Disinfectant fog rises through a 75 mm pipe into a shallow bowl and has to leave on all four sides. You design the upper half of that head.

Datum: the pipe's axis, in the plane of the bowl's rim. The rim is 234 mm square with 70 mm corners. M3 screws come up through the bowl at ±44 mm on one axis and ±96 mm on the other. A sealing cord 1.6 mm thick lies just below the rim plane, 3.6 mm in from the edge, and needs something to hold it from inside. The bowl's inner face is 2.7 mm in from the edge at the rim, and 4.1 mm in at 3 mm below it; the bowl's screw bosses end in the rim plane.

Condensate must drip back into the bowl and not down the outside. The lift below can push the head against an obstacle with 300 N. Oxidising disinfectant, constantly wet, wiped often. 200 a year.

Bosses, a fine skirt and outlet slots in one thin wall call for injection moulding, even at 200 a year; the shape is kept so that the tool opens straight, without slides. Polypropylene stands the disinfectant.

The lid is 30 mm high, with a 2.5 mm wall. It slopes in two steps from the rim to a flat top 170 mm square. Liquid runs off the slopes; the level top keeps a film until it is wiped. A broad obstacle bears on the top's edge, which the slopes stiffen. In its middle the top is no more than a flat sheet: reckoned as a clamped disc 170 mm across, with E = 1400 N/mm², it sinks 6 to 8 mm under 300 N. It touches nothing below, but a narrow obstacle can leave a dent, and then the lid has to be changed.

Four slots, 38 × 5 mm, one to each side, lie 106 mm from the axis in the steeper slope. Because that wall leans, pins along the tool's opening direction form them.

A skirt 1.4 mm thick reaches 3 mm into the bowl. Condensate drips off it inside, and it backs the sealing cord.

Four bosses, 7.4 mm at their tips with 1° of draft, take M3 inserts in 4 mm holes, so no screw shows from above.

CAD program (CadQuery, mm):

```python
"""Head lid. z = 0 is the bowl's underside, 30 mm below the rim plane."""

import math
import cadquery as cq

DRAFT = 1
HEAD_W, HEAD_R, NOZZLE_W, NOZZLE_H, NOZZLE_Z, NOZZLE_IN = 234, 70, 38, 5, 43, 11
LID_ROWS = ((30, 0), (55, 20), (60, 32))
HEAD_CREASE = LID_ROWS[0][0]
HEAD_WALL = 2.5
HEAD_SCREWS = (44, 96)
SKIRT = (4.3, 5.7, 3)
ROOT_R = 0.8
UP = cq.Vector(0, 0, 1)
DOWN = cq.Vector(0, 0, -1)
INSERT_HOLE = {3: 4, 4: 5}


def pair(v):
    return v, -v


def quad(x, y):
    return [(a, b) for a in pair(x) for b in pair(y)]


def tan(degrees):
    return math.tan(math.radians(degrees))


def head_outline(z, inset):
    side = HEAD_W - 2 * inset
    outline = cq.Workplane("XY", origin=(0, 0, z)).rect(side, side).val()
    return outline.fillet2D(HEAD_R - 0.8 * inset, outline.Vertices())


def head_form(rows, wall=0):
    """The lid, from its rim to its flat; with a wall, the room in it."""
    rim, knee, flat = [cq.Vector(inset, z) for z, inset in rows]
    steep, shallow = ((b - a).cross(UP).normalized() for a, b in ((rim, knee), (knee, flat)))

    def mitre(a, b):
        return (a + b) * (wall / (1 + a.dot(b)))

    corners = (
        rim + cq.Vector(wall / steep.x, 0),
        knee + mitre(steep, shallow),
        flat + mitre(shallow, cq.Vector(0, -1)),
    )
    land = [] if wall else [rim + cq.Vector(0.03, 1.4)]  # the rim has no feather edge
    form = cq.Solid.makeLoft([head_outline(p.y, p.x) for p in (corners[0], *land, *corners[1:])], True)
    return (
        cq.Workplane(obj=form)
        .edges()
        .filter(lambda e: e.BoundingBox().zlen < 0.1 and abs(e.Center().z - corners[1].y) < 1)
        .fillet(6 - wall)
    )


def cone(d, z0, z1, points, draft=DRAFT):
    """A boss or a core pin with draft, d across at its tip z1."""
    height = abs(z1 - z0)
    pin = cq.Solid.makeCone(
        d / 2, d / 2 + height * tan(draft), height, cq.Vector(0, 0, z1), UP if z0 > z1 else DOWN
    )
    return cq.Workplane("XY").newObject([pin.moved(cq.Location(cq.Vector(x, y, 0))) for x, y in points])


screws = quad(*HEAD_SCREWS)

# with bosses, and a skirt that drips into the bowl and carries the seal
skirt_room = cq.Solid.makeLoft(
    [head_outline(HEAD_CREASE, SKIRT[1]), head_outline(LID_ROWS[-1][0], SKIRT[1] + 1)]
)
room = (
    head_form(LID_ROWS, HEAD_WALL)
    .intersect(cq.Workplane(obj=skirt_room))
    .cut(cone(7.4, LID_ROWS[-1][0], HEAD_CREASE, screws))
)
# The edges where the head's bosses meet its wall.
room = (
    room.faces("%CONE")
    .edges()
    .filter(lambda e: e.BoundingBox().zmin > HEAD_CREASE + 1)
    .fillet(ROOT_R)
)

skirt = cq.Solid.extrudeLinear(
    head_outline(HEAD_CREASE, SKIRT[0]),
    [head_outline(HEAD_CREASE, SKIRT[1])],
    cq.Vector(0, 0, -SKIRT[2]),
)
inserts = (
    cq.Workplane("XY", origin=(0, 0, HEAD_CREASE))
    .pushPoints(screws)
    .circle(INSERT_HOLE[3] / 2)
    .extrude(7)
)
nozzles = (
    cq.Workplane("XY", origin=(0, 0, NOZZLE_Z - 10))
    .polarArray(HEAD_W / 2 - NOZZLE_IN, 0, 360, 4)
    .slot2D(NOZZLE_W, NOZZLE_H, 90)
    .extrude(16, taper=DRAFT)
)

lid = (
    head_form(LID_ROWS)
    .cut(room)
    .union(cq.Workplane(obj=skirt))
    .cut(inserts)
    .cut(cone(3.4, HEAD_CREASE + 7, HEAD_CREASE + 22, screws))
    .cut(nozzles)
)

result = lid
```
